- Ties the two hub plates of a 10 kg multicopter together and sets their distance.
- Plates: 2 mm thick, inner faces 35 mm apart, with 3.2 mm holes in line.
- M3 screws enter from both ends, 5 to 6 mm beyond the plate.
- Half of the spacers also hold the landing legs' brackets. A hard landing then pulls or pushes one with up to 450 N along its axis.
- One spacer stands inside a panel's 6.4 mm hole, which limits the diameter for all.
- Dry outdoor use, constant vibration.
- Quantity: 1,600 a year.

Length is what matters here: all sixteen must agree, or the plates bend when the screws are tightened. A sawn piece of bright 6 mm 6061 bar, faced at both ends to 35 mm, does this with no work on the outside beyond 0.3 mm chamfers. It also passes the 6.4 mm hole.

Each end has 9 mm of M3 thread and is drilled to 11 mm, so a screw that enters 6 mm never reaches the bottom. The middle stays solid.

The weakest section is the ring round the thread, 6 mm outside and 3 mm inside, or 21 mm². The landing load gives 450 / 21 = 21 MPa there, far below the yield of 6061-T6.

The part in CadQuery (millimetres):

```python
"""Hub spacer."""

import cadquery as cq

HUB_GAP = 35
SPACER_D = 6
SPACER_THREAD = 9

spacer = (
    cq.Workplane("XY")
    .circle(SPACER_D / 2)
    .extrude(HUB_GAP)
    .edges("%CIRCLE")
    .chamfer(0.3)
)
for end in ("<Z", ">Z"):
    spacer = (
        spacer.faces(end)
        .workplane(origin=(0, 0, 0))
        .cboreHole(2.5, 3, SPACER_THREAD, depth=SPACER_THREAD + 2)  # M3
    )

result = spacer
```
